Back half of a toy robot's hollow torso. Datum: the seam plane, the torso's midplane and the hip axis.
- Front shell: same outline at the seam, with a rebate 0.8 mm deep that starts 0.9 mm inside the skin. Its five 4.6 mm screw bosses stand at x ±33, z 72; x ±32, z 44.5; and x 0, z -9.5. They end 3 mm in front of the seam, the last one 14 mm. Screws are 2.3 × 8, head 4.4 mm.
- Arms: 8.8 mm pegs, 9.2 mm long, with 11.2 mm flanges, starting at x ±46.8, z 58.5, 0.4 mm in front of the seam. Outward, their axes point 5° down and 6° forward. Each carries a 1.5 mm rubber ring, 1.1 mm from its start, to be squeezed 0.3 mm.
- Hip axle: 8 mm square shank, with keys at x ±11.3 to 13.1 that reach 6 mm behind the seam, to be gripped without play. Above and below, 5.8 to 7.9 mm from its axis, spring pawls 4 mm wide run out through the torso's sides and click in the thighs; they must bend freely.
- Canopy: 3.5 mm hinge stubs at x ±7.8 to 10.3, z 6.5, 22.6 mm in front of the seam; they must not lift out.
- A 20 g toy craft stands inside, 13.5 mm above the hip axis.
- 90 N pull on either arm or leg.
- 100,000 a year, indoor play.

This half has to close four joints at once, so everything it holds is open toward the seam and the shell is moulded in blue ABS with one straight pull and no slides. The wall is 1.6 mm.

Half bearings take the pegs, and half seats grip the axle. The axle's seat is 7.9 mm high for the 8 mm shank, so the screws wedge it. The ring's seat has a radius of 4.4 + 1.5 - 0.3 = 5.6 mm and flares at the seam, so the ring isn't pinched as the shells close.

A lip 0.7 mm high and 0.55 mm thick enters the rebate with 0.1 mm of play. The screw posts reach forward and slip 1.2 mm over the front bosses, which lines up the holes. The screws' heads sink in 5 mm wells.

Two fingers reach forward over the canopy's stubs and shut the way by which they went in. A ledge inside carries the craft. Shallow slots dress the back.

The part in build123d (millimetres):

```python
"""Rear shell. z counts from the ground, 68.5 mm below the hip axis; y = 0 is the seam, and -y is forward."""

import math
from functools import cache
from build123d import *

FRONT, SIDE, PLAN = Plane.XZ, Plane.YZ, Plane.XY
BACK = Plane((0, 0, 0), x_dir=(-1, 0, 0), z_dir=(0, 1, 0))


def both(half, foot=0):
    """A symmetric outline from its one half, top to bottom; foot bows the bottom edge."""
    bows = [foot] + [p[2] if len(p) > 2 else 0 for p in half[:0:-1]]
    return half + [(-p[0], p[1], bow) for p, bow in zip(half[::-1], bows)]


def rect(u0, u1, v0, v1):
    return [(u0, v0), (u1, v0), (u1, v1), (u0, v1)]


def pairs(*outlines):
    """Each outline and its mirror image."""
    return [[(side * p[0], *p[1:]) for p in points] for points in outlines for side in (1, -1)]


SHOULDER_X, SHOULDER_Z = 46.8, 127
SHOULDER_DROOP, SHOULDER_SWEEP = 5, 6
HIP_Z = 68.5
HINGE_Z = 75
LEFT = 1
DRAFT = 1
TAPER = math.tan(math.radians(DRAFT))
TORSO_WALL = 1.8
REAR_WALL = 1.6
RIB = 1.1
LINE_DEEP = 0.3
RELIEF = 0.5
PLAY, LEAD = 0.2, 0.4  # on the diameter of a bearing; lead-in chamfers
RING_CORD = 1.5
RING_SQUEEZE = 0.3
SCREW_D = 2.3
SEAT = 21  # depth of the flat face that the canopy shuts on
CHEST_SEAM = both([(20.5, 160.5, 1.5), (42, 132, 4), (35, 99, 1.5), (15, 78.5)])
CHEST = [(0, CHEST_SEAM), (12, both([(20.5, 158.3, 1.2), (39, 133, 3), (32, 98.8, 1.2), (12.5, 79)])),
         (SEAT, both([(20.3, 155.5, 0.8), (33.5, 134, 1.7), (26.8, 98.6, 0.6), (9, 79.5)]))]
SPINE = [(0, CHEST_SEAM), (14, both([(19.5, 157.3, 1.2), (37.5, 132.5, 3), (30.5, 100, 1.2), (12, 81)])),
         (26, both([(16, 150, 0.8), (27, 132, 1.5), (22, 104, 0.6), (9, 89)]))]
SHOULDER = [(28.5, 20, 23), (36, 18.5, 21.8), (44.5, 12, 17.3)]  # x, depth, half height
SHOULDER_SEAM = both([(29, 149.8), (36, 148.8), (44.5, 144.3), (44.5, 109.7), (36, 105.2)])
FLANK = [(0, both([(42.3, 113), (39, 101), (32, 96.5)])), (10, both([(38.5, 110), (36, 100.5), (30, 97)])), (18.5, both([(31.3, 106), (29.8, 99.5), (26, 97.8)]))]
WAIST = [(0, both([(31, 98), (34.7, 95), (32, 89.5), (25.2, 81), (13.5, 79)])), (9, both([(29, 97), (32.3, 94), (29.5, 89.5), (23.5, 82.7), (13, 80.3)])),
         (18.5, both([(23.5, 95.5), (25.3, 93.5), (22, 89.5), (17, 83.8), (12, 82)]))]
ROOF = [(0, both([(17.3, 162.4, 0.9), (19.8, 160.3), (19.8, 150)])), (12, both([(17, 160.3, 0.9), (19.4, 158), (19.4, 150.3)])),
        (19.5, both([(16.3, 157.7, 0.8), (18.6, 155.8), (18.6, 150.5)]))]
CREST = [(0, both([(6.7, 164.8, 0.2), (8, 162.8), (8, 162)])), (4.5, both([(5.8, 164.2, 0.2), (7.2, 162.5), (7.2, 162.1)]))]
VENT = [(0, [(35.7, 153), (41.3, 150.3), (43, 145.3), (39.5, 141.5), (30, 141.5), (30, 149)]),
        (5.5, [(35.7, 152.4), (40.8, 149.9), (42.4, 145.4), (39.5, 142.2), (30.8, 142.2), (30.8, 149)])]
VENT_FIELD = [(35.6, 151.8), (40.3, 149.5), (41.6, 145.7), (39, 146.6), (33.3, 149.6)]
VENT_SLATS, VENT_SLAT, VENT_STEP = 4, [(35.7, 151.4), (36.4, 151), (35.4, 149), (34.7, 149.4)], (1.4, -0.75)
ROOF_TAB = [(0, [(12.8, 162.2), (13.3, 163.3), (16.8, 162.9), (17, 162)]), (3.5, [(13, 162.25), (13.5, 162.9), (16.6, 162.5), (16.8, 162.05)])]
SHOULDER_RIM = [(42.7, 14.3, 18.9), (44.4, 12.9, 18)]
WAISTBAND = [(0, both([(14.8, 86), (14.8, 72.5), (11.8, 70.7)])), (SEAT, both([(14.3, 83.5), (14.3, 72.8), (11.5, 71.1)]))]  # the knee meets it at both ends of the hip's swing
REAR_BAND = [WAISTBAND[0], (12, both([(14.1, 83.3), (14.1, 72.9), (11.4, 71.3)]))]
HIP_X = 15.1
HIP_DISC = [(0, both([(HIP_X, 78), (HIP_X, 59.3)])), (6.5, both([(14.95, 77.5), (14.95, 61.7)])), (9.5, both([(14.9, 75), (14.9, 66)]))]
HIP_TEETH, HIP_TOOTH_PITCH, HIP_RING_R = 7, 1.9, 9
PELVIS_SEAM = both([(12.4, 79), (12.4, 56), (6, 51)])
PELVIS = [(0, PELVIS_SEAM), (SEAT, both([(12, 78.5), (12, 57.5), (5.7, 53.2)]))]
RUMP = [(0, PELVIS_SEAM), (10, both([(12.2, 78.7), (12.2, 57), (5.8, 52.2)])), (15, both([(9.5, 78.5), (9.5, 59), (5, 55)]))]
KEEL = [(0, both([(6.2, 52), (4.3, 49)])), (1.5, both([(6.1, 52.1), (4.25, 49.05)])), (9, both([(5.6, 52.9), (4, 51.2)]))]
BACK_PLATE = [(26, both([(13, 147), (22, 131), (18, 106), (7, 93)])), (26.4, both([(12.3, 146), (21, 130.8), (17, 106.4), (6.5, 94)]))]
BACK_SLOTS, BACK_SLOT, BACK_STEP = 5, [(2, 134), (15, 136), (15, 133.5), (2, 131.5)], (0, -5)
SEAT_BACK = [both([(6, 120), (9, 116), (9, 103), (6, 99)]), both([(1.5, 134), (6, 137), (14, 137), (14, 134.5), (6.5, 134.5), (2, 131.5)])]
FLOOR_Z = 82  # the ledge that the spacecraft stands on
LIP_IN = 1
LIP_W = 0.55
LIP_H = 0.7
SCREWS = [(33, 140.5, 3), (-33, 140.5, 3), (32, 113, 3), (-32, 113, 3), (0, 59, 14)]  # x, z, depth at which the bosses meet
BOSS_D, WELL_D, WELL_BOSS_D, NEST, WELL_FLOOR = 4.6, 5, 7.4, 1.2, 1.8
PEG_D = 8.8
PEG_L = 9.2
PEG_FLANGE_D = 11.2
PEG_FLANGE_T = 1.6
PEG_NOSE = 2.2
COLLAR_D = 14.6
COLLAR_GAP = 0.3
RING_FLOOR = 2.4
RING_SEAT_R, RING_MOUTH = PEG_D / 2 + RING_CORD - RING_SQUEEZE, 25  # the seat flares at the seam by this angle
BEARING_RIB = {"front": rect(37, 39.4, 120, 134.8), "rear": rect(38.7, 40.3, 120, 134.8)}
KEY_SEAT = rect(11.1, 13.6, HIP_Z - 5.5, HIP_Z + 5.5)  # the block that grips a key of the hip axle
BAR_D = 3.5
NOTCH_R = (BAR_D + PLAY) / 2
CHEEK_DEPTH = 26.4
FINGER = [(8, HINGE_Z + NOTCH_R), (11.4, HINGE_Z + NOTCH_R), (11.4, 79.1), (9.2, 79.1), (8, 77.7)]  # of the rear shell: it shuts the way by which a stub goes in
AXLE_SQUARE = 8
KEY_X, KEY_HALF, KEY_GRIP = (11.3, HIP_X - TORSO_WALL - PLAY), 6, 0.1  # the keys wedge into seats that are so much lower
PAWL_SLOTS, PAWL_SLOT_HALF = [rect(12.3, 17, 5.5, 8.4), rect(9.5, 17, -9.3, -5.5)], 2.3  # in the shells


def normals_of(points):
    """An outline's corners, and the outward normal of the edge that ends at each."""
    corners = [Vector(p[0], p[1]) for p in points]
    edges = list(zip(corners[-1:] + corners, corners))
    turn = Vector(0, 0, math.copysign(1, sum(a.cross(b).Z for a, b in edges)))
    return corners, [(b - a).normalized().cross(turn) for a, b in edges]


def grown(points, by):
    """An outline moved outward, by one size, or at each corner by a size for each of its two edges."""
    corners, normals = normals_of(points)
    by = by if isinstance(by, list) else [(by, by)] * len(points)
    moved = [c + (a + b) * ((j + k) / 2 / (1 + a.dot(b))) + (a - b) * ((j - k) / 2 / max(1 - a.dot(b), 0.5))
             for c, a, b, (j, k) in zip(corners, normals, normals[1:] + normals[:1], by)]
    return [(m.X, m.Y, *p[2:]) for m, p in zip(moved, points)]


def repeated(points, count, step):
    return [[(p[0] + k * step[0], p[1] + k * step[1], *p[2:]) for p in points] for k in range(count)]


def polar(radius, angle, centre=(0, 0)):
    return centre[0] + radius * math.cos(math.radians(angle)), centre[1] + radius * math.sin(math.radians(angle))


def wire(points):
    corners, normals = normals_of(points)
    return Wire([Edge.make_three_point_arc(a, (a + b) / 2 + n * p[2], b) if len(p) > 2 and p[2] else Edge.make_line(a, b)
                 for a, b, n, p in zip(corners[-1:] + corners, corners, normals, points)])


def prism(points, start, end, plane=FRONT):
    return Solid.extrude(Face(plane.offset(start) * wire(points)), plane.z_dir * (end - start))


def turned(points, plane, axis):
    return Solid.revolve(Face(plane * wire(points)), 360, axis)


def hull(rows, grow=0, plane=FRONT, smooth=False):
    """A loft through rows. grow thickens or thins it square to its skin; its first row stays in its plane."""
    sections = []
    for k, (level, points) in enumerate(rows):
        (low, before), (high, after) = rows[max(k - 1, 0)], rows[min(k + 1, len(rows) - 1)]
        normals, rise = normals_of(points)[1], grow * k / (len(rows) - 1)
        slopes = [[(Vector(*q[:2]) - Vector(*p[:2])).dot(n) / (high - low) for n in edges] for p, q, *edges in zip(before, after, normals, normals[1:] + normals[:1])]
        sections.append(plane.offset(level + rise) * wire(grown(points, [[grow * math.hypot(1, s) + rise * s for s in pair] for pair in slopes])))
    return Solid.make_loft(sections, ruled=not smooth)


def drafted(points, start, end, plane=FRONT, way=-1):
    """A prism that narrows (or with way=1 widens) from start to end by the draft."""
    return hull(sorted([(start, points), (end, grown(points, way * TAPER * abs(end - start)))], key=lambda row: row[0]), plane=plane)


def twin(rows):
    """Rows for both sides of the parting plane."""
    return [(-level, points) for level, points in rows[:0:-1]] + rows


def core_of(points, depth, way=-1):
    """A prism to both sides of the parting plane, drafted away from it."""
    return hull(twin([(0, points), (depth, grown(points, way * TAPER * depth))]))


def ovals(rows, grow=0, smooth=True):
    """A loft along x through half ellipses (x, depth, half height) in front of y = 0, with drafted ends."""
    sections = []
    for k, (x, depth, half) in enumerate(rows):
        along = k / (len(rows) - 1)
        arc = Edge.make_ellipse(half + 1.1 * grow, depth + 1.1 * grow, start_angle=0, end_angle=180)
        plane = Plane((x + grow * along, 0, 0), x_dir=(0, 0, 1), z_dir=(1, 1.5 * TAPER * (1 - 2 * along), 0))
        sections.append(plane * Wire([arc, Edge.make_line(arc @ 1, arc @ 0)]))
    return Solid.make_loft(sections, ruled=not smooth)


def mirrored(solids, plane=SIDE):
    return [*solids, *(solid.mirror(plane) for solid in solids)]


def rod(d, start, end, at=(0, 0), plane=SIDE, d_end=None):
    """A round pin or core square to the plane."""
    foot = plane.offset(start).shift_origin(plane.offset(start).from_local_coords((*at, 0)))
    return Solid.make_cone(d / 2, d_end / 2, end - start, foot) if d_end else Solid.make_cylinder(d / 2, end - start, foot)


def shoulder_place(side):
    return Pos(side * SHOULDER_X, -0.4, SHOULDER_Z) * Rot(Z=-side * SHOULDER_SWEEP) * Rot(Y=side * SHOULDER_DROOP)


@cache
def shoulder_skin(grow=0):
    return Pos(Z=SHOULDER_Z) * ovals(SHOULDER, grow)


@cache
def torso_skin(half, grow=0):
    """The solid body of the front or rear half, lying in front of y = 0."""
    front = half == "front"
    with BuildPart() as skin:
        add(hull(CHEST if front else SPINE, grow, smooth=True))
        add(mirrored([shoulder_skin(grow)]))
        add(mirrored([hull(VENT, grow)]))
        add(hull(FLANK, grow, smooth=True))
        add(hull(WAIST, grow))
        add(hull(ROOF if front else ROOF[:2], grow, smooth=True))
        add(hull(WAISTBAND if front else REAR_BAND, grow))
        add(hull(HIP_DISC, grow))
        add(hull(PELVIS if front else RUMP, grow))
    return skin.part.solid()


def seam(inset):
    """The torso's outline at the seam, so far inside the skin."""
    outlines = [CHEST_SEAM, SHOULDER_SEAM, *pairs(VENT[0][1]), *(rows[0][1] for rows in (FLANK, WAIST, ROOF, WAISTBAND, HIP_DISC, PELVIS))]
    with BuildSketch(FRONT) as sketch:
        for points in outlines:
            face = Face(wire(grown(points, -inset)))
            add(face if face.normal_at().Z > 0 else -face)
    return Face(sketch.sketch.face().outer_wire())


def torso_trim():
    """What both halves carry along the seam: crest, keel and the serrated hip rings.
    These teeth lie along the pull; the radial ones that the pawls click in are in the thighs, where a slide can form them"""
    teeth = []
    for k in range(HIP_TEETH):
        z = (k - HIP_TEETH // 2 + 0.5) * HIP_TOOTH_PITCH
        tooth = [(HIP_X - 0.6, HIP_Z + z - 0.9), (HIP_X + 0.5, HIP_Z + z - 0.2), (HIP_X + 0.5, HIP_Z + z + 0.2), (HIP_X - 0.6, HIP_Z + z + 0.9)]
        teeth.append(drafted(tooth, 0, math.sqrt(HIP_RING_R**2 - (abs(z) + 1) ** 2)))
    return [hull(CREST), hull(KEEL), *mirrored([*teeth, hull(ROOF_TAB), Pos(Z=SHOULDER_Z) * ovals(SHOULDER_RIM)])]


def vent_slats():
    field = prism(VENT_FIELD, VENT[1][0] - LINE_DEEP, 9)
    return mirrored([field.fuse(*(prism(points, VENT[1][0] - 2 * LINE_DEEP, 8) for points in repeated(VENT_SLAT, VENT_SLATS, VENT_STEP)))])


def inner_ribs(half):
    """The shoulders' inner bearing ribs, the seats of the hip axle's keys and the cockpit's floor."""
    return [drafted(points, -1, 28, way=1) for points in (*pairs(BEARING_RIB[half], KEY_SEAT), rect(-30, 30, FLOOR_Z - RIB, FLOOR_Z))]


def shoulder_bearing():
    """Cutters for a peg and its O-ring. The screws squeeze the ring as they close the shells; its seat flares at the seam, so that it lies in freely and is not pinched."""
    bore, flange, end = (PEG_D + PLAY) / 2, PEG_FLANGE_D / 2 + 0.3, -PEG_L - PEG_FLANGE_T - PEG_NOSE - 1
    journal = turned([(2, 0), (2, bore), (-PEG_L, bore), (-PEG_L, flange), (end, flange), (end, 0)], FRONT, Axis.X)
    y, z = polar(RING_SEAT_R, 90 - RING_MOUTH)
    mouth, bow = RING_SEAT_R**2 / z - 0.1, RING_SEAT_R - y
    seat = prism([(y, z), (y, -z, bow), (0.4, -mouth), (-0.2, -mouth), (-y, -z), (-y, z, bow), (-0.2, mouth), (0.4, mouth)], -5, 1, SIDE)
    floor = Pos(SHOULDER_X, 0, SHOULDER_Z) * Rot(Y=SHOULDER_DROOP) * core_of(rect(-RING_FLOOR, 5, -9, 9), 9)
    lead = prism([(-COLLAR_GAP - LEAD, 0.4), (1, 3.5), (1, -2.7)], -9, 9, PLAN)
    place = shoulder_place(LEFT)
    return [journal.moved(place), (seat.moved(place) & floor).solid(), lead.moved(place)]


def axle_seats():
    """Cutters for the hip axle. Its shank and keys wedge in between drafted faces, without play; the pawls pass freely."""
    half = (AXLE_SQUARE - KEY_GRIP) / 2
    shank = core_of(rect(-17, 17, -half, half), (AXLE_SQUARE + PLAY) / 2)
    key = core_of(rect(KEY_X[0] - 1, KEY_X[1] + PLAY, -half, half), KEY_HALF + PLAY)
    mouth = prism([(0, -half - LEAD), (2 * LEAD, LEAD - half), (2 * LEAD, half - LEAD), (0, half + LEAD), (-2 * LEAD, half - LEAD), (-2 * LEAD, LEAD - half)], -17, 17, SIDE)
    slots = [core_of(points, PAWL_SLOT_HALF) for points in PAWL_SLOTS]
    return [Pos(Z=HIP_Z) * cutter for cutter in (shank, mouth, *mirrored([key, *slots]))]


def bearings():
    return [*mirrored(shoulder_bearing()), *axle_seats()]


def collars(plane, start=-4, end=-COLLAR_GAP):
    """The collars that house the shoulders' O-rings, square to the axes: the halves on the plane's outer side."""
    collar = rod(COLLAR_D, start, end).moved(shoulder_place(LEFT)) & prism(rect(-60, 60, 0, 200), 0, 9, plane)
    return mirrored(collar.solids())


back = SPINE[-1][0]
with BuildPart() as room:
    add(torso_skin("rear", -REAR_WALL))
    add(inner_ribs("rear"), mode=Mode.SUBTRACT)
    add([prism(points, back - REAR_WALL - RELIEF, back) for points in SEAT_BACK], mode=Mode.SUBTRACT)
with BuildPart() as shell:
    add(torso_skin("rear"))
    add([*torso_trim(), hull(BACK_PLATE)])
    add([prism(points, back - 0.1, 30) for points in pairs(*repeated(BACK_SLOT, BACK_SLOTS, BACK_STEP))], mode=Mode.SUBTRACT)
    add(vent_slats(), mode=Mode.SUBTRACT)
    bosses = [rod(WELL_BOSS_D, -depth - NEST, back, (x, z), FRONT, WELL_BOSS_D + 0.8) for x, z, depth in SCREWS]
    finger = hull([(0.1 - CHEEK_DEPTH, grown(FINGER, -0.3)), (0.5 - CHEEK_DEPTH, FINGER), (16, grown(FINGER, 0.45))])
    root = drafted(rect(FINGER[3][0], FINGER[2][0], FINGER[2][1] - 1, FLOOR_Z - 0.5), 0, 16, way=1)
    for post in (*bosses, *mirrored([finger + root])):
        add(post & prism(rect(-50, 50, 0, 200), -30, 0))
        room.part -= post
    add(room.part, mode=Mode.SUBTRACT)
    extrude(seam(LIP_IN) - seam(LIP_IN + LIP_W), LIP_H, dir=(0, 1, 0))
    mirror(about=FRONT, mode=Mode.REPLACE)
    add(collars(BACK, -3.4))
    add(bearings(), mode=Mode.SUBTRACT)
    for x, z, depth in SCREWS:
        add([rod(BOSS_D + 2 * PLAY, depth, depth + NEST + 1, (x, z), FRONT), rod(SCREW_D + 0.3, depth - 3, depth + 1, (x, z), FRONT),
             rod(WELL_D, WELL_FLOOR - depth, 30, (-x, z), BACK, WELL_D + 0.9)], mode=Mode.SUBTRACT)

result = shell.part
```
